A sliding table stops when a screw in its end wall meets a fixed block, and this part is that screw. The wall has an M6 thread 7 mm long. At full stroke the block is 14.5 mm from the wall's outer face, and the user must be able to shorten the stroke by 5 mm with a key from outside, then jam a 4.5 mm thick nut against the wall. A soft pad takes the blow: 4.8 mm in diameter and 3 mm thick, with a plain stem 2.65 mm in diameter and 3 mm long that is pressed in. The screw sees 530 N at every stroke. Two go into each slide, or 6,000 a year, for use in dry rooms.

Six thousand headless studs with a socket in one end and a recess in the other suit cold heading, with the thread rolled afterwards. The material is 23MnB4 bolt steel, hardened and nickel plated.

The length follows from the stop. From the wall's outer face to the back of the pad is 14.5 - 3 = 11.5 mm. Another 12 mm stands outside: 4.5 mm for the nut, 5 mm of adjustment and 2.5 mm still showing when the screw is fully in. That makes 23.5 mm.

The key's socket is 3 mm across flats and 3 mm deep. At the other end, a hole of 2.5 mm grips the 2.65 mm stem. It is 3.4 mm deep, though the free stem is only 3 mm long. Soft plastic keeps its volume, so the stem, squeezed to 2.5 mm, grows to 3 x (2.65 / 2.5)² = 3.37 mm, and a 3 mm hole would hold the pad up to 0.37 mm off the steel. At 3.4 mm the stem all but fills the hole, and steel backs the whole pad. Between hole and thread root the ring of steel is about 13 mm², so 530 N gives some 41 MPa. Both ends have 0.6 mm chamfers to start the thread.

CAD program (FreeCAD, mm):

```python
"""Adjuster. An M6 stud; its socket end lies at z = 0."""

from math import cos, radians, sin

import FreeCAD as App
import Part
from FreeCAD import Vector

LEAD_IN = 0.3  # chamfer on the mouth of the stem's hole
ADJUSTER_D = 6
ADJUSTER_L = 26.5
ADJUSTER_CHAMFER = 0.6
SOCKET_AF, SOCKET_DEPTH = 3, 3
TIP_H = 3
STEM_D = 2.5
STEM_HOLE = 3.4  # depth: the 3 mm stem grows to 3.37 when squeezed
STUD_L = ADJUSTER_L - TIP_H

stud = Part.makeCylinder(ADJUSTER_D / 2, STUD_L)
stud = stud.makeChamfer(ADJUSTER_CHAMFER, [e for e in stud.Edges if isinstance(e.Curve, Part.Circle)])

socket_r = SOCKET_AF / 2 / cos(radians(30))  # to a corner
corners = [Vector(socket_r * cos(radians(a)), socket_r * sin(radians(a)), 0) for a in range(0, 360, 60)]
socket = Part.Face(Part.makePolygon(corners + corners[:1])).extrude(Vector(0, 0, SOCKET_DEPTH))
stud = stud.cut(socket)

hole = Part.makeCylinder(STEM_D / 2, STEM_HOLE, Vector(0, 0, STUD_L - STEM_HOLE))  # takes the pad's stem
mouth = Part.makeCone(STEM_D / 2, STEM_D / 2 + LEAD_IN, LEAD_IN, Vector(0, 0, STUD_L - LEAD_IN))
stud = stud.cut(hole).cut(mouth)

result = stud
Part.show(result)
```
